Background: a white teaching robot wears a round orange mark on each side of its belly. This is the one on its right.

What the part must suit:

- Place: centred 40 mm forward of the robot's centre and 177 mm above the table.
- Surface: the belly's side, |x/a|^3.2 + |y/b|^3.2 = 1, with x sideways and y forward from the centre. At heights 146, 185 and 220 mm, a = 58, 62, 64 and b = 88, 81, 76, joined smoothly.
- Limits: the side ends at a flat front face, 60 mm forward of the centre, and at the waist, 146 mm up.
- Use: indoors, touched by children, no load.
- Quantity: one a year.

Seen from the side the mark should be a plain circle, so its edge is a straight cylinder pointing sideways, 19 mm across. That leaves over 10 mm to the belly's front edge and about 21 mm to the waist.

Both faces follow the belly's curve, so the spot lies close all over and has no lifted edge for a finger to catch. It is 1.2 mm thick, with 0.15 mm behind it for glue.

I print it in orange PLA with the outer face up. The curved back needs supports, and their marks are hidden once it is glued.

The part in build123d (millimetres):

```python
"""Right spot, in its place on the robot, which faces -y here (the brief's y runs the other way); its right is at -x, and z = 0 is the table."""

import functools
import math
from bisect import bisect
from itertools import accumulate
from build123d import *

CUT, KEEP = Mode.SUBTRACT, Mode.INTERSECT
X = Vector(1, 0, 0)
Z = Vector(0, 0, 1)
TRIM, GLUE = 1.2, 0.15
BELLY = ((146, 58, 88, 60, 3.2), (185, 62, 81, 62, 3.2), (220, 64, 76, 62, 3.2), (243, 60, 73, 58, 3.2), (258, 54, 70, 53, 3.2), (267, 49, 68, 49, 3.2))
SPOT_Y, SPOT_Z, SPOT_D = -40, 177, 19


def pegs(starts, way, d, length, mode=Mode.ADD):
    """A cylinder from each start along way: a boss, or with CUT a hole."""
    with Locations(*[Plane(origin=start, z_dir=way) for start in starts]):
        Cylinder(d / 2, length, align=(Align.CENTER, Align.CENTER, Align.MIN), mode=mode)


def blend(rows, z):
    """The row at height z, on curves that pass through the given rows and never overshoot them."""
    rates = [[(v - u) / (b[0] - a[0]) for u, v in zip(a, b)] for a, b in zip(rows, rows[1:])]
    slopes = [rates[0], *([2 * p * q / (p + q) if p * q > 0 else 0 for p, q in zip(a, b)] for a, b in zip(rates, rates[1:])), rates[-1]]
    if not rows[0][0] < z < rows[-1][0]:
        k = 0 if z <= rows[0][0] else -1
        return [v + p * (z - rows[k][0]) for v, p in zip(rows[k], slopes[k])]
    k = bisect([r[0] for r in rows], z) - 1
    h = rows[k + 1][0] - rows[k][0]
    t = (z - rows[k][0]) / h
    return [(1 + 2 * t) * (1 - t) ** 2 * a + t * (1 - t) ** 2 * h * p + t * t * (3 - 2 * t) * b + t * t * (t - 1) * h * q for a, b, p, q in zip(rows[k], rows[k + 1], slopes[k], slopes[k + 1])]


def skin_point(rows, z, turn):
    """The point of a body at height z, turn radians round from the middle of its back."""
    _, half, front, back, n = blend(rows, z)
    u, v = -math.sin(turn), math.cos(turn)
    size = (abs(u) ** n + abs(v) ** n) ** (1 / n)
    return Vector(half * u / size, (back if v > 0 else front) * v / size, z)


@functools.cache
def skin(rows, grow=0.0, low=0.0, high=0.0):
    """The smooth solid through rows, grown square to its surface, its ends moved by low and high."""
    z0, z1, around, levels = rows[0][0] + low, rows[-1][0] + high, 56, 26
    fine = [z0 + (z1 - z0) * k / 200 for k in range(201)]
    sizes = [blend(rows, z)[:3] for z in fine]
    run = [0, *accumulate(math.dist(a, b) for a, b in zip(sizes, sizes[1:]))]
    wires = []
    for z in [fine[bisect(run, run[-1] * k / levels)] if 0 < k < levels else (z1 if k else z0) for k in range(levels + 1)]:
        points = []
        for turn in (2 * math.pi * k / around for k in range(around)):
            along = skin_point(rows, z, turn + 0.01) - skin_point(rows, z, turn - 0.01)
            out = along.cross(Z).normalized()
            lean = (skin_point(rows, z + 0.5, turn) - skin_point(rows, z - 0.5, turn)).dot(out)
            points.append(skin_point(rows, z, turn) + out * grow * math.hypot(1, lean))
        wires.append(Wire([Edge.make_spline(points, periodic=True, parameters=list(range(around + 1)))]))
    return Solid.make_loft(wires)


def lay_on(rows, gap=GLUE):
    """Trims what has been built so far to a layer that lies on the body's skin."""
    add(skin(rows, gap + TRIM, -1, 1), mode=KEEP)
    add(skin(rows, gap, -2, 2), mode=CUT)


@functools.cache
def make_left_spot():
    with BuildPart() as spot:
        pegs([(40, SPOT_Y, SPOT_Z)], X, SPOT_D, 40)
        lay_on(BELLY)
    return spot.part


part = make_left_spot()
about = Plane.YZ

with BuildPart() as other:
    add(mirror(part, about, mode=Mode.PRIVATE))

result = other.part
```
